A salon chair's cushion needs a rigid core that takes 1,500 N, or half of that at one side edge, and to which foam is glued above and a cover stapled below with 10 mm legs. From a datum on the centreline, with x to the side and y to the rear, the cushion is 472 mm wide and runs from y = -255 to 190, with corner radii of 60 in front and 40 behind, and its foam must also wrap the core's edges. M8 bolts come from below: four through a steel carrier 184 mm wide at (±78, -140) and (±50, 144), and eight through arm brackets at x = ±144.5 and ±188.5, y = -30 and 120; a welded 45 mm column socket at (0, 42), leaning 4 degrees, rises about 12 mm into the core, and 600 cores are made a year.

Plywood takes staples and glue and can be routed to any outline, so I use an 18 mm sheet. That is thick enough for the staples and for the barrels of M8 tee nuts, which give the bolts a steel thread.

The worst load stands on a side edge, 130 mm outside the carrier: 750 N x 0.130 m = 98 N m. If 300 mm of the board's length shares it, the stress is 98,000 / (300 x 18² / 6) = 6 MPa, modest for plywood.

The outline lies 14 mm inside the cushion's, which leaves room for foam round the edge. The board comes out 444 x 417 mm, with corners of 46 and 26 mm.

Twelve 10 mm holes take the tee nuts, and each is centred at least 32 mm from the edge. The socket gets a 62 mm hole right through, at least 7 mm clear all round for its weld bead. A through hole is one routing pass, and the foam bridges it.

The model, in FreeCAD:

```python
"""Seat board."""

import FreeCAD as App
import Part
from FreeCAD import Vector

BOARD_T = 18
BOARD_IN = 14
TEE_HOLE = 10
SEAT_AHEAD = 42  # the column socket stands so far behind the datum, under the sitter's hips, which keeps the reclined chair on its feet
SEAT_W, SEAT_FRONT, SEAT_REAR, SEAT_R, SEAT_REAR_R = 472, -255, 190, 60, 40
CARRIER_BOLTS = [(side * x, y) for side in (-1, 1) for x, y in ((78, -140), (50, 144))]
SOCKET_ROOM = 62
WIDTH, ARM_T = 585, 50
BRACKET_Y = (-30, 120)
BRACKET_SEAT_HOLES = (54, 98)
ARM_X = WIDTH / 2 - ARM_T
SEAT_BOLTS = CARRIER_BOLTS + [(side * (ARM_X - x), y) for side in (-1, 1) for y in BRACKET_Y for x in BRACKET_SEAT_HOLES]

board = Part.makeBox(
    SEAT_W - 2 * BOARD_IN,
    SEAT_REAR - SEAT_FRONT - 2 * BOARD_IN,
    BOARD_T,
    Vector(-SEAT_W / 2 + BOARD_IN, SEAT_FRONT + BOARD_IN, 0),
)

uprights = [e for e in board.Edges if e.BoundBox.ZLength > BOARD_T / 2]
board = board.makeFillet(SEAT_R - BOARD_IN, [e for e in uprights if e.CenterOfMass.y < 0])
uprights = [e for e in board.Edges if e.BoundBox.ZLength > BOARD_T / 2]
board = board.makeFillet(SEAT_REAR_R - BOARD_IN, [e for e in uprights if e.CenterOfMass.y > 0])

holes = [Part.makeCylinder(TEE_HOLE / 2, BOARD_T + 2, Vector(x, y, -1)) for x, y in SEAT_BOLTS]
holes.append(Part.makeCylinder(SOCKET_ROOM / 2, BOARD_T + 2, Vector(0, SEAT_AHEAD, -1)))

result = board.cut(holes)
Part.show(result)
```
